The frame carries the movement of a cable-driven engine tachometer; 3,000 a year. Datum: inside of the case back, on the gauge's axis; X right, Y up, Z to the dial; mm.

- Case back: 18 hole on the axis, M3 screws at (0, ±21).
- Cable: 5/8-18 UNF, ending at z -19; 50 N sideways.
- Input shaft: 7.96 journal, 3,500 rpm, oiled for life; shoulder at z 3.5, 10 mm collar from z -15.1 to -18.1.
- Cross shaft: 3.96, along X at y -9.4, z 10; shoulders at x 3 and 15.3.
- Upright shaft: 2.46, at (22.5, 0); shoulder at z 7.
- Field cup: z 19, M3 at (0, ±21).
- Bridge: z 41.5; M2.5 at (-21, 0), (32.5, 0); 1.5 locating holes at (-19.25, 4.5), (30, 4.5).
- Axles along X: 2.96 at y 11.5, z 37.5; 1.96 at y 18.08, z 28.44; wheels from x -16.3 to 26.3.
- Pointer tab: 3 wide, radius 16.2, z 16.5 to 17; stops at 38.5° and 141.5° from +X.

Every shaft position is tied to the others, so I want one piece: a zinc die casting with one direction of pull and 1 degree of draft. A 2.5 mm floor carries two towers for the bridge, two cheeks for the axles, three posts and two lugs. Towers and cheeks are joined by ribs, 2 mm thick at the top. Ribs from the upper post end where the tab must stop.

Two cast pegs, 1.44 mm across, locate the bridge, so its screws only clamp. The towers' feet are hollow for 13 mm to keep the metal thin.

The neck is cast with stock, then turned and threaded. Its 8 mm bore is 18.5 mm long, which leaves the shaft 0.1 mm of end play; an 11 mm recess takes the collar, and a 3 mm hole in its side an oil wick. At the 14 mm thread relief the cable's pull gives 50 × 8 / 241 = 1.7 MPa.

The model, in CadQuery:

```python
"""Frame."""

from math import acos, asin, atan2, copysign, cos, degrees, pi, radians, sin, sqrt, tan
import cadquery as cq

end_play = 0.1
swing = 257
module = 0.6
wheel_teeth = 20
worm_d = 6.8
wheel_reach = 3
cross_z = 10
cross_d = 4
upright_x = 22.5
upright_d = 2.5
cross_y = -(worm_d + module * wheel_teeth) / 2
drum_y = 11.5
drum_z = 37.5
drum_axle_d = 3
pinion_axle_d = 2
carry_module = 0.8
drum_teeth = 20
pinion_teeth = 8
pinion_angle = -54
pinion_off = carry_module * (drum_teeth + pinion_teeth) / 2
pinion_y = drum_y + pinion_off * cos(radians(pinion_angle))
pinion_z = drum_z + pinion_off * sin(radians(pinion_angle))
journal_d = 8
tab_w = 3
field_z = 19
bridge_z = 41.5
peg_d, peg_l, peg_play = 1.5, 1.5, 0.06  # two pegs, cast on the frame, locate the bridge
thread_d = 15.875
thread_l = 10
thread_lead_in = 1
neck_d, neck_l, relief_d, relief_l, recess_d, recess_l = 17, 6, 14, 3, 11, 4
floor_r, floor_w, floor_t, rib_t, taper = 36.5, 51, 2.5, 2, 1
rib_bend = 3
thrust_d, thrust_z = 11, 3.5
tower_xs, tower_d, tower_tap, tower_drill = (-21, 32.5), 5, 7, 8.5  # carry the bridge
tower_core = 1.8, 1.3, 13  # radii and depth of the hollow in each foot
cheek_xs, cheek_ys = (-17.5, 27.5), (9, 20)  # carry the counter
lug_xs, lug_t, lug_w = (4.7, 13.5), 3, 7  # carry the cross shaft
post_y, post_d, stop_r = 21, 6, 15.5  # carry the field cup; the ends of the upper post's ribs stop the tab
wick_d = 3
wick_z = -3.3
neck_z = -neck_l - relief_l - thread_l
stop_angle = 180 - swing / 2 - degrees(asin((tab_w + rib_t) / 2 / stop_r))
pegs = [((x + cheek) / 2, cheek_ys[0] / 2) for x, cheek in zip(tower_xs, cheek_xs)]
axle_holes = [(drum_axle_d, drum_y, drum_z), (pinion_axle_d, pinion_y, pinion_z)]


def polar(r, angle):
    return r * cos(radians(angle)), r * sin(radians(angle))


def spread(height):
    """How far a drafted wall moves out over a height."""
    return height * tan(radians(taper))


def outline(rounds, grow, z):
    """The closed line around (centre, radius) arcs, anticlockwise; hollow arcs have a negative radius."""
    following = rounds[1:] + rounds[:1]
    angles = []
    for (c0, r0), (c1, r1) in zip(rounds, following):
        way = c1 - c0
        angles.append(atan2(way.y, way.x) - acos(round((r0 - r1) / way.Length, 12)))

    def point(arc, angle):
        centre, r = arc
        return centre + cq.Vector((r + grow) * cos(angle), (r + grow) * sin(angle), z)

    edges = []
    for here, there, start, end in zip(rounds, following, angles, angles[1:] + angles[:1]):
        p, q = point(here, start), point(there, start)
        if (q - p).Length > 1e-6:
            edges.append(cq.Edge.makeLine(p, q))
        turn = (end - start) % (2 * pi) if there[1] > 0 else -((start - end) % (2 * pi))
        edges.append(cq.Edge.makeThreePointArc(q, point(there, start + turn / 2), point(there, end)))
    return cq.Wire.assembleEdges(edges)


def drafted(rounds, top):
    """A drafted wall on the floor; the arcs are those of its top."""
    return cq.Solid.makeLoft([outline(rounds, spread(top - floor_t), floor_t), outline(rounds, 0, top)], True)


def crook(centre, to, d, top, side):
    """The hollow arc between a post and the left (1) or right (-1) side of its rib."""
    r = 1 + spread(top - floor_t)
    way = (to - centre).normalized()
    out = rib_t / 2 + r
    along = sqrt((d / 2 + r) ** 2 - out**2)
    return centre + way * along + cq.Vector(-way.y, way.x) * (side * out), -r


def cheek_wall(x, cheek):
    centre, corner, end = cq.Vector(x, 0), cq.Vector(cheek, cheek_ys[0]), cq.Vector(cheek, cheek_ys[1])
    turn = copysign(rib_bend, cheek - x)
    lean = atan2(abs(cheek - x), cheek_ys[0])
    hub = cq.Vector(cheek - turn, cheek_ys[0] + rib_bend * tan(lean / 2))
    rounds = [
        (end, rib_t / 2),
        (hub, rib_t / 2 - turn),
        crook(centre, corner, tower_d, bridge_z, 1),
        (centre, tower_d / 2),
        crook(centre, corner, tower_d, bridge_z, -1),
        (hub, rib_t / 2 + turn),
    ]
    return drafted(rounds, bridge_z)


def stop_wall():
    centre = cq.Vector(0, post_y)
    right, left = (cq.Vector(*polar(stop_r, 90 + a)) for a in (-stop_angle, stop_angle))
    rounds = [
        (right, rib_t / 2),
        crook(centre, right, post_d, field_z, 1),
        (centre, post_d / 2),
        crook(centre, left, post_d, field_z, -1),
        (left, rib_t / 2),
        crook(centre, left, post_d, field_z, 1),
        (centre, post_d / 2),
        crook(centre, right, post_d, field_z, -1),
    ]
    return drafted(rounds, field_z)


def lug(x):
    top = cross_z + lug_w / 2
    r = 1 - spread(top - floor_t)
    dx, dy = lug_t / 2 - r, lug_w / 2 - r
    corners = [(dx, dy), (-dx, dy), (-dx, -dy), (dx, -dy)]
    return drafted([(cq.Vector(x + u, cross_y + v), r) for u, v in corners], top)


def roots(body, level):
    """The edges where something stands on the flat face at a level."""
    face = body.faces("|Z").filter(lambda f: abs(f.Center().z - level) < 0.01).val()
    return body.newObject([e for w in face.innerWires() for e in w.Edges()])


def frame_casting():
    """The frame as it leaves the die, but without the neck below z -6, whose stock isn't drawn."""
    corner_x = sqrt(floor_r**2 - (floor_w / 2) ** 2)
    casting = (
        cq.Workplane("XY")
        .moveTo(corner_x, -floor_w / 2)
        .threePointArc((floor_r, 0), (corner_x, floor_w / 2))
        .lineTo(-floor_w / 2, floor_w / 2)
        .lineTo(-floor_w / 2, -floor_w / 2)
        .close()
        .extrude(floor_t)
        .edges("|Z")
        .edges("<X")
        .fillet(6)
        .faces("<Z")
        .edges()
        .fillet(1)
    )
    for x, cheek in zip(tower_xs, cheek_xs):
        casting = casting.union(cheek_wall(x, cheek))
    casting = casting.union(stop_wall())
    for x, y, d, top in ((0, -post_y, post_d, field_z), (upright_x, 0, post_d, cross_z - wheel_reach - end_play), (0, 0, thrust_d, thrust_z)):
        height = top - floor_t
        casting = casting.union(cq.Solid.makeCone(d / 2 + spread(height), d / 2, height, cq.Vector(x, y, floor_t)))
    for x in lug_xs:
        casting = casting.union(lug(x))
    casting = roots(casting, floor_t).fillet(0.4)

    neck = cq.Solid.makeCone(neck_d / 2, neck_d / 2 - spread(neck_l), neck_l, cq.Vector(0, 0, 0), cq.Vector(0, 0, -1))
    casting = casting.union(neck)
    casting = roots(casting, 0).fillet(0.4)
    for x in tower_xs:
        casting = casting.cut(cq.Solid.makeCone(*tower_core, cq.Vector(x, 0, 0)))

    peg_r = (peg_d - peg_play) / 2
    for x, y in pegs:
        casting = casting.union(cq.Solid.makeCone(peg_r, peg_r - spread(peg_l), peg_l, cq.Vector(x, y, bridge_z)))
    return casting.faces(">Z").edges().fillet(0.4)


thread = (
    cq.Workplane("XY", origin=(0, 0, neck_z))
    .circle(thread_d / 2)
    .extrude(thread_l)
    .faces("<Z")
    .edges()
    .chamfer(thread_lead_in)
)
relief = cq.Workplane("XY", origin=(0, 0, neck_z + thread_l)).circle(relief_d / 2).extrude(relief_l)
frame = frame_casting().union(thread.union(relief))

below = cq.Workplane(cq.Plane((0, 0, neck_z), (1, 0, 0), (0, 0, -1)))
above = cq.Workplane("XY", origin=(0, 0, bridge_z))
beside = cq.Workplane("YZ", origin=(floor_r, 0, 0))

frame = frame.copyWorkplane(below).pushPoints([(0, 0)]).cboreHole(journal_d, recess_d, recess_l)
frame = frame.copyWorkplane(above).pushPoints([(0, -post_y), (0, post_y)]).hole(3)  # M3 from both ends
frame = (
    frame.copyWorkplane(above)
    .pushPoints([(x, 0) for x in tower_xs])
    .cboreHole(2.05, 2.5, tower_tap, tower_drill)  # M2.5
)
frame = frame.copyWorkplane(above).pushPoints([(upright_x, 0)]).hole(upright_d)
frame = frame.copyWorkplane(beside).pushPoints([(cross_y, cross_z)]).hole(cross_d)
for d, y, z in axle_holes:
    frame = frame.copyWorkplane(beside).pushPoints([(y, z)]).hole(d)
frame = frame.cut(cq.Solid.makeCylinder(wick_d / 2, neck_d, cq.Vector(0, 0, wick_z), cq.Vector(0, 1, 0)))

result = frame
```
